- Connects a 4 mm shaft to a moulded wheel on a tracked robot. It must go on and come off by hand, because pushing hard would load a small gearbox.
- Datum: the outer face of the wheel's 3 mm web, on the axis.
- Wheel: 11 mm square hole with its corners in line with two 4.2 mm screw holes, 13.5 mm either side of the axis. One of those corners is opened to 6 mm wide, out to 7.8 mm from the axis.
- Shaft: 3.5 mm across its flat. The flat runs from 14 mm behind the datum to the shaft's end, 3 mm in front.
- Behind: a fixed bearing nose begins 14.5 mm from the datum.
- Torque: 0.2 N m steady, 0.39 N m peak, both ways.
- Quantity: 20,000 a year.

Torque enters through a narrow flat, so the length of the bore decides the part. On a 2.65 mm wide flat, over the 14 mm left beside the set screw, the edge pressure is 3 × 390 / (14 × 1.32²) = 48 MPa at the peak and 25 at rated torque, which acetal bears.

- **Boss:** closed all round and 14 mm long behind the datum. It ends where the flat ends, so the shaft's shoulder locates it.
- **Bore:** 4.1 mm slides on by hand. An M3 set screw in a side lug bears on the flat and pushes the shaft against two undrafted lands opposite, which takes out the play.
- **Drive to the wheel:** a 10.8 mm square, 3.5 mm long, carries the torque. Two screws through the ears of the 2.5 mm plate hold the wheel on, and their grip helps.
- **Lug:** it passes through the opened corner, and is hollowed to avoid a thick lump.

Moulded with one slide for that hollow, then drilled and tapped in a jig.

The part in CadQuery (millimetres):

```python
"""Hub plate. z = 0 bears on the wheel's web. The D-bore takes a 4 mm shaft with a 3.5 mm flat; the slit points to +x."""

from math import acos, atan2, cos, degrees, hypot, radians, sin, sqrt, tan
import cadquery as cq

HOLE, HOLE_CHAMFER = 4.2, 0.4  # for M4
SQUARE = 11
SQUARE_PLAY, SQUARE_CORNER = 0.2, 0.5  # of what plugs into a square hole
PLUG_IN = SQUARE - SQUARE_PLAY
DRAFT = 0.5
LEAD_IN = 0.3
SET_SCREW_D = 3
HUB_SCREW_R = 13.5
HUB_T, HUB_W, HUB_EAR_R, HUB_WAIST_R, HUB_EDGE = 2.5, 16.5, 4.3, 5, 0.4
SLIT_W, SLIT_END = 0.9, 3.6
BOSS_L, BOSS_D, BOSS_SQUARE_L = 14, 9, 3.5
HUB_BORE = 4.1  # slides on by hand, so that nothing is pressed through the gearbox
LAND_ANGLE, LAND_SPAN = 45, 30  # the set screw pushes the shaft onto two lands, which like the flat have no draft
LUG_W = 5.4
LUG_REACH = 7.5
HUB_SET_SCREW_Z = -11
LUG_CORE_W, LUG_CORE_L, LUG_CORE_FLOOR = 2.2, 8, 3.8
SHAFT_D = 4
FLAT_ACROSS = 3.5
FLAT_X = SHAFT_D / 2 - FLAT_ACROSS
PAIR = (-1, 1)


def polar(radius, angle):
    return radius * cos(radians(angle)), radius * sin(radians(angle))


def eared_sketch(ear_at, ear_r, width, waist_r):
    """A lozenge with a round ear at each end of x."""
    waist_at = width / 2 - waist_r
    normal = degrees(acos((waist_r - ear_r) / hypot(ear_at, waist_at)) - atan2(waist_at, ear_at))
    ear_x, ear_y = polar(ear_r, normal)
    ear_x += ear_at
    waist_x, waist_y = polar(waist_r, normal)
    waist_y += waist_at
    return (
        cq.Workplane("XY")
        .moveTo(ear_x, ear_y)
        .threePointArc((ear_at + ear_r, 0), (ear_x, -ear_y))
        .lineTo(waist_x, -waist_y)
        .threePointArc((0, -width / 2), (-waist_x, -waist_y))
        .lineTo(-ear_x, -ear_y)
        .threePointArc((-ear_at - ear_r, 0), (-ear_x, ear_y))
        .lineTo(-waist_x, waist_y)
        .threePointArc((0, width / 2), (waist_x, waist_y))
        .close()
    )


def sector_sketch(inner, outer, angle):
    """Part of a ring, even about +x."""
    return (
        cq.Workplane("XY")
        .moveTo(*polar(inner, angle / 2))
        .threePointArc((inner, 0), polar(inner, -angle / 2))
        .lineTo(*polar(outer, -angle / 2))
        .threePointArc((outer, 0), polar(outer, angle / 2))
        .close()
    )


def lug_core():
    """Hollows the hub's lug from -x, between the plate and the set screw."""
    return (
        cq.Workplane("YZ", origin=(-LUG_CORE_FLOOR, 0, 0))
        .center(0, -LUG_CORE_L / 2)
        .rect(LUG_CORE_W, LUG_CORE_L)
        .extrude(-HUB_SCREW_R - HUB_EAR_R)
        .edges("|X and <Z")
        .fillet(2 * SQUARE_CORNER)
    )


def boss_outline(z):
    """The round boss and its lug at height z."""
    slim = -z * tan(radians(DRAFT))
    r, half_w = BOSS_D / 2 - slim, LUG_W / 2 - slim
    reach = LUG_REACH + BOSS_L * tan(radians(DRAFT)) - slim
    neck = -sqrt(r**2 - half_w**2)
    return (
        cq.Workplane("XY", origin=(0, 0, z))
        .moveTo(neck, -half_w)
        .threePointArc((r, 0), (neck, half_w))
        .lineTo(SQUARE_CORNER - reach, half_w)
        .tangentArcPoint((-SQUARE_CORNER, -SQUARE_CORNER))
        .lineTo(-reach, SQUARE_CORNER - half_w)
        .tangentArcPoint((SQUARE_CORNER, -SQUARE_CORNER))
        .close()
        .val()
    )


tapped = True

core, widest = lug_core(), HUB_BORE / 2 + (BOSS_L + HUB_T) * tan(radians(DRAFT))
land = sector_sketch(HUB_BORE / 2, BOSS_D / 2, LAND_SPAN).extrude(BOSS_L, both=True)
flat = cq.Workplane("XY").center(FLAT_X - SHAFT_D / 2, 0).rect(SHAFT_D, SHAFT_D).extrude(BOSS_L, both=True)
bore = cq.Workplane(
    obj=cq.Solid.makeCone(widest, HUB_BORE / 2, BOSS_L + HUB_T, cq.Vector(0, 0, -BOSS_L))
).cut(flat)
for way in PAIR:
    bore = bore.cut(land.rotate((0, 0, 0), (0, 0, 1), way * LAND_ANGLE))

# Lead-in
lead_r, lead_x = widest + LEAD_IN, FLAT_X - LEAD_IN - widest + HUB_BORE / 2
lead_y = sqrt(lead_r**2 - lead_x**2)
bore = bore.union(
    cq.Workplane("XY", origin=(0, 0, -BOSS_L))
    .moveTo(lead_x, -lead_y)
    .threePointArc((lead_r, 0), (lead_x, lead_y))
    .close()
    .extrude(2 * LEAD_IN, taper=45)
)

hub = (
    eared_sketch(HUB_SCREW_R, HUB_EAR_R, HUB_W, HUB_WAIST_R)
    .extrude(HUB_T)
    .faces(">Z")
    .edges()
    .fillet(HUB_EDGE)
)

# The square drives the wheel; the boss runs on behind it, with a lug for the set screw
square = (
    cq.Workplane("XY")
    .rect(PLUG_IN, PLUG_IN)
    .extrude(-BOSS_SQUARE_L)
    .edges("|Z")
    .fillet(SQUARE_CORNER)
    .faces("<Z")
    .edges()
    .chamfer(LEAD_IN)
    .rotate((0, 0, 0), (0, 0, 1), 45)
)
boss = cq.Workplane(obj=cq.Solid.makeLoft([boss_outline(z) for z in (0, -BOSS_L)], True))
slit = cq.Workplane("XY").center(SLIT_END / 2, 0).slot2D(SLIT_END, SLIT_W).extrude(HUB_T)
hub = hub.union(square).union(boss).cut(core).cut(bore).cut(slit)

hub = (
    hub.faces(">Z")
    .workplane(origin=(0, 0, HUB_T))
    .pushPoints([(way * HUB_SCREW_R, 0) for way in PAIR])
    .cskHole(HOLE, HOLE + 2 * HOLE_CHAMFER, 90)
)
if tapped:
    hub = hub.cut(
        cq.Workplane("YZ", origin=(0, 0, HUB_SET_SCREW_Z)).circle(SET_SCREW_D / 2).extrude(-2 * LUG_REACH)
    )

result = hub
```
